Two of these, face to face, form the cage that holds a gyroscope's wheel; we need 20 a year, all alike. Datum: the wheel's centre, with z along the spin axis and y up the gimbal axis.

The wheel is 70 across and reaches z = 6. A bearing, 16 outside, sits from z = 31.5 to 36.5, under a cap 28 across with screws on radius 10.5. On one side only, a motor base 26 across bears at z = 31, with M2.5 threads at ±90° from x on that same radius; its bell is 28 across. On the other, the wheel's hub and nut reach z = 28.8.

Below, at y = −33, the hub offers M3 screws at x ±9.4, z 17.7, and 3 mm dowels, 4.5 high, at x ±16.4, z 11.5. A disc lies on top at y = 36: M3 at x ±7, z 13, dowel at x 0, z 17.5. A plug, 9 × 4.4, stands through the bottom at z = 11.3. Everything turns in a 90 bore. The bearing takes 300 N along y, either way.

The two bearing seats must line up across a split cage. So the seat is turned together with the bowl round it, and the dowel holes are then placed from a plug in that seat.

The blank is a 7075 bowl with an outside radius of 42, which leaves 3 mm to the bore it turns in. Milling leaves a band 32 wide and a foot 8 thick, joined by 7 mm fillets. The band ties bearing, hub and top disc together, so the 300 N has a path both up and down. The inner face stops at z = 7.5, 1.5 from the wheel.

One shape serves both sides. Two of the cap's holes are clear, for screws that go on into the motor, and the other two are threaded, for the side without one. A shallow recess of 26.04 centres the motor.

The foot's dowel holes are 3.02, so the cage slides onto its hub by hand.

The part in FreeCAD (millimetres):

```python
"""Cage arm. Half the cage: a band and a foot cut from a turned bowl, with the spin axis along z and the gimbal axis along y."""

import math
import FreeCAD as App
import Part
from FreeCAD import Vector


def polar(radius, angles):
    """Points on a circle."""
    return [(radius * math.cos(math.radians(a)), radius * math.sin(math.radians(a))) for a in angles]


CLEAR = {2: 2.4, 2.5: 2.9, 3: 3.4, 4: 4.5, 5: 5.5, 6: 6.6}
DRILL_POINT = 118
SLIP = 0.04
EDGE = 0.3
SLIDE = 0.02  # play of a dowel in the piece that comes off, and of a bearing ring that floats
DOWEL_D = 3
SPIN_BEARING = (5, 16, 5)
SPIN_BASE_D = 26
CAGE_R, ARM_W, ARM_FROM, ARM_FILLET = 42, 32, 7.5, 7
CAGE_TOP, FOOT_TOP, FOOT_Z = 36, -25, -33
BOWL_R, BOWL_FLAT_R, BOWL_FLOOR, BOWL_S = 26, 14.5, 30, 31  # a recess in the floor centres the spin motor
SPIN_CAP_D = 28
SPIN_CAP_S = 38.5
SPIN_CAP_R = 10.5
FOOT_DOWEL_ANGLES = (-55, 55)
FOOT_SCREWS, FOOT_DOWELS = polar(20, (-28, 28)), polar(20, FOOT_DOWEL_ANGLES)
LEAD_S = 11.3
LEAD_PLUG = (9, 4.4)
LEAD_PLUG_R = 1.5
LEAD_BOND = 0.05
TOP_SCREWS, TOP_DOWELS, DOWEL_DEPTH = [(13, -7), (13, 7)], [(17.5, 0)], 5.5


def hole(d, depth, at, way):
    return Part.makeCylinder(d / 2, depth, at, way)


def blind_hole(d, depth, at, way):
    point = Part.makeCone(d / 2, 0, d / 2 / math.tan(math.radians(DRILL_POINT / 2)), at + way * depth, way)
    return hole(d, depth, at, way).fuse(point)


ARM_RECESS_R, ARM_PILOT_R, ARM_SEAT_R = SPIN_CAP_D / 2 + 0.1, (SPIN_BASE_D + SLIP) / 2, (SPIN_BEARING[1] + SLIDE) / 2
ARM_RIM, ARM_CROWN = (math.sqrt(CAGE_R ** 2 - ARM_FROM ** 2), ARM_FROM), (ARM_RECESS_R, math.sqrt(CAGE_R ** 2 - ARM_RECESS_R ** 2))


def arm_block():
    half = [(CAGE_R + 3, FOOT_Z), (CAGE_R + 3, FOOT_TOP), (ARM_W / 2, FOOT_TOP), (ARM_W / 2, CAGE_TOP)]
    points = [Vector(x, y, 0) for x, y in half + [(-x, y) for x, y in half[::-1]]]
    block = Part.Face(Part.makePolygon(points + points[:1])).extrude(Vector(0, 0, CAGE_R))
    corners = [e for e in block.Edges
               if abs(e.CenterOfMass.z - CAGE_R / 2) < 0.1
               and abs(e.CenterOfMass.y - FOOT_TOP) < 0.1
               and abs(e.CenterOfMass.x) < ARM_W]
    return block.makeFillet(ARM_FILLET, corners)


def lead_outline(gap=0):
    """The section of the spin motor's plug and socket."""
    r = LEAD_PLUG_R + gap
    x, z = LEAD_PLUG[0] / 2 + gap - r, LEAD_PLUG[1] / 2 + gap - r
    arcs = []
    for cx, cz, a in ((x, z, 0), (-x, z, 90), (-x, -z, 180), (x, -z, 270)):
        arcs.append([Vector(cx + px, 0, cz + pz) for px, pz in polar(r, (a, a + 45, a + 90))])
    edges = []
    for arc, following in zip(arcs, arcs[1:] + arcs[:1]):
        edges.append(Part.Arc(*arc).toShape())
        edges.append(Part.LineSegment(arc[2], following[0]).toShape())
    return Part.Face(Part.Wire(edges))


def xz(point):
    return Vector(point[0], 0, point[1])


bore, recess, round_r, rim, crown = ARM_SEAT_R, ARM_RECESS_R, BOWL_R - BOWL_FLAT_R, ARM_RIM, ARM_CROWN

middle = math.degrees(math.atan2(rim[1], rim[0]) + math.atan2(crown[1], crown[0])) / 2
outside = Part.Arc(xz(rim), xz(polar(CAGE_R, [middle])[0]), xz(crown)).toShape()
seats = Part.makePolygon([xz(p) for p in (
    crown, (recess, SPIN_CAP_S), (bore + EDGE, SPIN_CAP_S), (bore, SPIN_CAP_S - EDGE), (bore, BOWL_S),
    (ARM_PILOT_R, BOWL_S), (ARM_PILOT_R, BOWL_FLOOR + EDGE), (ARM_PILOT_R + EDGE, BOWL_FLOOR), (BOWL_FLAT_R, BOWL_FLOOR))])
dx, dz = polar(round_r, [45])[0]
bowl_round = Part.Arc(xz((BOWL_FLAT_R, BOWL_FLOOR)),
                      xz((BOWL_FLAT_R + dx, BOWL_FLOOR - round_r + dz)),
                      xz((BOWL_R, BOWL_FLOOR - round_r))).toShape()
wall = Part.makePolygon([xz(p) for p in ((BOWL_R, BOWL_FLOOR - round_r), (BOWL_R, ARM_FROM), rim)])
profile = Part.Face(Part.Wire([outside] + seats.Edges + [bowl_round] + wall.Edges))

part = profile.revolve(Vector(0, 0, 0), Vector(0, 0, 1), 360)
part = part.common(arm_block()).removeSplitter()

cuts = []
for d, angles in ((CLEAR[2.5], (90, 270)), (2.5, (0, 180))):
    for x, y in polar(SPIN_CAP_R, angles):
        cuts.append(hole(d, SPIN_CAP_S - BOWL_S, Vector(x, y, SPIN_CAP_S), Vector(0, 0, -1)))
for y, way, screws, dowels, play in ((CAGE_TOP, 1, TOP_SCREWS, TOP_DOWELS, 0), (FOOT_Z, -1, FOOT_SCREWS, FOOT_DOWELS, SLIDE)):
    inward = Vector(0, -way, 0)
    for z, x in screws:
        cuts.append(hole(3, 14, Vector(way * x, y, z), inward))
    for z, x in dowels:
        cuts.append(blind_hole(DOWEL_D + play, DOWEL_DEPTH, Vector(way * x, y, z), inward))
socket = lead_outline(LEAD_BOND).extrude(Vector(0, FOOT_TOP - FOOT_Z, 0))
cuts.append(socket.translated(Vector(0, FOOT_Z, LEAD_S)))

for tool in cuts:
    part = part.cut(tool)

result = part.removeSplitter()
Part.show(result)
```
